The nose of an unmanned snow rover has an open guard: a lower and an upper cross tube, with an upright near each end. This part is the upright.

- Both cross tubes are 30 mm square aluminium and lie level, one straight above the other.
- From the top face of the lower tube to the underside of the upper one is 290 mm.
- The upright stands centred on the 30 mm faces and must not stand out in front of them.
- If the rover drives into ice, its tracks slip at about 2.5 kN. One upright may take all of that at mid-height, from the front.
- It sees meltwater that freezes again, down to -40 °C.
- Six are needed a year.

The post has to fill a 290 mm gap between 30 mm tubes and take a 2.5 kN push. I use the same size of tube, 30 × 30 mm with a 3 mm wall, in 6061-T6, so that all faces lie flush and the corners weld easily.

Taken as a beam on two supports, it sees 2,500 N × 290 mm / 4 = 181 Nm. The section modulus is 2,660 mm³, so the stress is 68 MPa at mid-height, away from the softened metal at the welds.

It is sawn square to 290 mm. Welding closes both ends, so one 4 mm hole lets the hot air out, and later the water. It sits 8 mm above the foot, where water would collect, in the face turned away from the nose. Up to 6 mm of water, about 3.5 ml, stays below the hole's edge; when it freezes, it can swell up into the empty tube.

The part in FreeCAD (millimetres):

```python
"""Guard post. It lies along x, about its middle: its foot is toward -x, and +z faces the nose."""

import FreeCAD as App
import Part
from FreeCAD import Vector

TUBE, TUBE_WALL = 30, 3
GUARD_Z = 420
DECK_Z = 770
VENT_D, DRAIN_UP = 4, 8  # lets the air out of a tube that is welded shut, and the water: it is in the underside, or at the foot of a post


def square_bar(length, size=TUBE, wall=TUBE_WALL):
    """Square tube along x, about its middle."""
    inside = size - 2 * wall
    outer = Part.makeBox(length, size, size, Vector(-length / 2, -size / 2, -size / 2))
    inner = Part.makeBox(length, inside, inside, Vector(-length / 2, -inside / 2, -inside / 2))
    return outer.cut(inner)


length = DECK_Z - GUARD_Z - 2 * TUBE

tube = square_bar(length)
vent = Part.makeCylinder(VENT_D / 2, TUBE / 2, Vector(DRAIN_UP - length / 2, 0, -TUBE / 2), Vector(0, 0, 1))

result = tube.cut(vent)
Part.show(result)
```
